Carry 600 A from a busbar to two solder pads inside a power module. Take x and y from the centre of the lid slot where the part comes out, and z from the module's cooling face. The bar rests at z 38, with its M8 screw at y 18; the opposite pole should share its tooling, but has its screw at y 14.5. A flange nut with a 15.8 to 17.9 mm face pulls up from below at 6.3 kN. The pads, 13 × 9 mm, lie at x ±26, y 1.75, z 6.2. The slot is 22 mm wide and its sleeve, filled with epoxy, ends at z 25. A circuit board at z 11.5 to 13.1 begins at y −20.5. Busbars pull with 100 N, and the lid rises about 0.037 mm in an 80 K swing; the solder must feel little of either. We need 40,000 a year.

Soft solder under a stiff copper post would take all the lid's movement, so this part has a spring built in. A 12 mm wide crossbar at z 13 joins the riser to a leg at each end. It bends like a leaf, at an estimated 0.52 kN/mm: 0.037 mm of rise gives 19 N over two feet, each with 75 mm² of flat.

Copper strip 1.5 mm thick gives the 20 mm wide tab 30 mm² for 600 A, and each leg 18 mm² for 300 A. Shoulders 25 mm wide stop 0.4 mm under the sleeve and bear on its epoxy when a busbar pulls.

The eye, 10 × 12.5 mm and centred at y 16.25, admits the screw at 14.5 or 18 with 0.5 mm to spare. The smallest flange face still has 86 mm² of contact, 73 MPa.

It is stamped and nickel plated with the tab upright, then folded at 3 mm inside radius once the lid is on.

The model, in OpenSCAD:

```openscad
// Collector terminal.

$fn = 96;

HEIGHT = 38;
PLATE_T = 5;
SHOULDER_GAP = 0.4;  // epoxy fills it, so the shoulders bear on the sleeve and the lid still seats
POWER_T = 1.5;
POWER_W = 20;
POWER_REACH = 29;
POWER_HOLE_AT = 17;
POWER_HOLE = [10, 12.5];
POWER_CORNER = 1.5;
POWER_FOLD = 3;
POWER_SLEEVE = 11.5;  // sleeve length
POWER_SHOULDERS = 25;  // width over the shoulders
RIDGE_Z = HEIGHT - POWER_T;
FOLD_Z = RIDGE_Z - POWER_FOLD;
// flat crossbar under the gel: a leaf that spares the solder
BAR_Y = 7;
BAR_Z = 13;
BAR_W = 12;
BAR_R = 1;
LEG_Y = 3;
LEG_W = 12;
FOOT_L = 8.5;
SHOULDER_H = 4;
SUB_X = 26;
CERAMIC_T = 0.38;
FOIL_T = 0.3;
SOLDER_T = 0.2;
FOIL_Z = PLATE_T + SOLDER_T;
CERAMIC_Z = FOIL_Z + FOIL_T;
TRACK_Z = CERAMIC_Z + CERAMIC_T;
CHIP_Z = TRACK_Z + FOIL_T;  // the thin solder under chips and feet is not drawn
FOOT_Z = CHIP_Z + POWER_T / 2;
RISER_PATH = [[BAR_Y, BAR_Z], [0, BAR_Z], [0, FOLD_Z]];
LEG_PATH = [[BAR_Y, BAR_Z], [LEG_Y, BAR_Z], [LEG_Y, FOOT_Z], [LEG_Y - FOOT_L, FOOT_Z]];

turn = 180;
t = POWER_T;
r = 1.5 * t;

function unit(v) = v / norm(v);
function left(v) = [-v[1], v[0]];

// One side of a strip, d to the left of a path with square corners bent to a radius.
function side(path, radius, d) = let (n = len(path) - 1) [
    path[0] + d * left(unit(path[1] - path[0])),
    for (i = [1 : n - 1])
        let (
            a = unit(path[i] - path[i - 1]),
            b = unit(path[i + 1] - path[i]),
            centre = path[i] + radius * (b - a),
            bend = radius - sign(a[0] * b[1] - a[1] * b[0]) * d
        )
        for (k = [0 : 24])
            centre + bend * (a * sin(k * 90 / 24) - b * cos(k * 90 / 24)),
    path[n] + d * left(unit(path[n] - path[n - 1]))
];

// Bent sheet of width w, its path in y and z.
module strip(path, radius, w) {
    right_side = side(path, radius, -t / 2);
    left_side = side(path, radius, t / 2);
    rotate([90, 0, 90])
        linear_extrude(w, center = true)
            polygon(concat(right_side, [for (i = [len(left_side) - 1 : -1 : 0]) left_side[i]]));
}

// A rectangle centred on x = 0, standing on y = 0.
module standing(w, h) {
    translate([-w / 2, 0]) square([w, h]);
}

// Fold and eye on a riser at y = 0. Folded, it lies on z = 0.
module screw_tab() {
    fold_r = POWER_FOLD + t / 2;
    length = POWER_REACH - POWER_FOLD - t;

    // the fold's ends run on into the riser and the eye
    strip([[0, -POWER_FOLD - t], [0, t / 2], [fold_r + t, t / 2]], fold_r, POWER_W);

    translate([0, fold_r, 0])
        linear_extrude(t)
            difference() {
                hull() {
                    standing(POWER_W, length - POWER_CORNER);
                    for (x = [-1, 1])
                        translate([x * (POWER_W / 2 - POWER_CORNER), length - POWER_CORNER])
                            circle(POWER_CORNER);
                }
                translate([0, POWER_HOLE_AT - POWER_FOLD - t])
                    intersection() {
                        circle(d = POWER_HOLE[1]);
                        square([POWER_HOLE[0], POWER_REACH], center = true);
                    }
            }
}

// The crossbar's plan, with the riser's root in its middle and a leg's at each end, out to riser_y and leg_y.
module crossbar_outline(riser_y, leg_y) {
    length = 2 * SUB_X + LEG_W;
    offset(r = -BAR_R) offset(delta = BAR_R) {
        translate([0, BAR_Y])
            intersection() {
                hull()
                    for (x = [-1, 1])
                        translate([x * (length / 2 - BAR_W), 0]) circle(BAR_W);
                standing(length, BAR_W);
            }
        translate([0, riser_y]) standing(POWER_W, BAR_Y - riser_y);
        for (x = [-SUB_X, SUB_X])
            translate([x, leg_y]) standing(LEG_W, BAR_Y - leg_y);
    }
}

// The riser with its shoulders, in x and z.
module riser_outline(bottom) {
    round_r = t / 2;

    module riser() {
        translate([0, bottom]) standing(POWER_W, FOLD_Z - bottom);
    }

    riser();  // keeps the ends square
    offset(r = round_r) offset(r = -2 * round_r) offset(delta = round_r) {
        riser();
        translate([0, RIDGE_Z - POWER_SLEEVE - SHOULDER_GAP - SHOULDER_H])
            standing(POWER_SHOULDERS, SHOULDER_H);
    }
}

module body() {
    strip(RISER_PATH, r, POWER_W);
    for (x = [-SUB_X, SUB_X])
        translate([x, 0, 0]) strip(LEG_PATH, r, LEG_W);
    translate([0, 0, BAR_Z])
        linear_extrude(t, center = true) crossbar_outline(r, LEG_Y + r);
    rotate([90, 0, 0])
        linear_extrude(t, center = true) riser_outline(BAR_Z + r);
}

union() {
    rotate([0, 0, turn]) body();
    translate([0, 0, RIDGE_Z]) screw_tab();
}
```
